Two upright posts guide a robot's sprung wheel. Something has to tie their upper ends together, hold down the springs and stop the wheel's upward travel.

- The posts are 12 mm across and 104 mm apart. Their ends are level, each with an M6 thread on its axis.
- A coil spring 22 mm across surrounds each post and pushes up with at most 62 N.
- Midway between the posts the wheel's carrier strikes from below, with a nose about 20 mm wide. The worst case is the whole robot rocked on to one wheel: 850 N.
- The robot works indoors and is cleaned with wet disinfectant.
- 120 a year are needed, two for each robot.

Loaded in its middle between two posts, this is a short beam, and a flat bar does the job. It is cut by laser from 5 mm S235 steel, tumbled to take off the sharp edges, and zinc plated against the wet cleaning.

The thickness comes from the stop. Taken as free to tilt at its ends, the bar sees 850 N × 104 mm / 4 = 22 Nm. At 26 mm wide and 5 mm thick that is 204 MPa, under the steel's 235. At 4 mm it would be 319 MPa, and the bar would stay bent.

The width of 26 mm covers the 22 mm springs with 2 mm to spare on each side. The length of 132 mm reaches 14 mm past each post's axis, so the springs bear on it all round. Two 6.6 mm holes take M6 screws into the posts.

The model, in CadQuery:

```python
"""Spring bridge."""

import cadquery as cq

CHASSIS_T = 5
CARRIER_T = 26
GUIDE_PITCH = 104
CLEAR = {2: 2.4, 2.5: 2.9, 3: 3.4, 4: 4.5, 5: 5.5, 6: 6.6, 8: 9}  # clearance hole for each screw

GUIDES = [(-GUIDE_PITCH / 2, 0), (GUIDE_PITCH / 2, 0)]

result = (
    cq.Workplane("XY")
    .box(GUIDE_PITCH + 28, CARRIER_T, CHASSIS_T, centered=(True, True, False))
    .edges("|Z")
    .fillet(5)
    .faces(">Z")
    .workplane(origin=(0, 0, CHASSIS_T))
    .pushPoints(GUIDES)
    .hole(CLEAR[6])
)
```
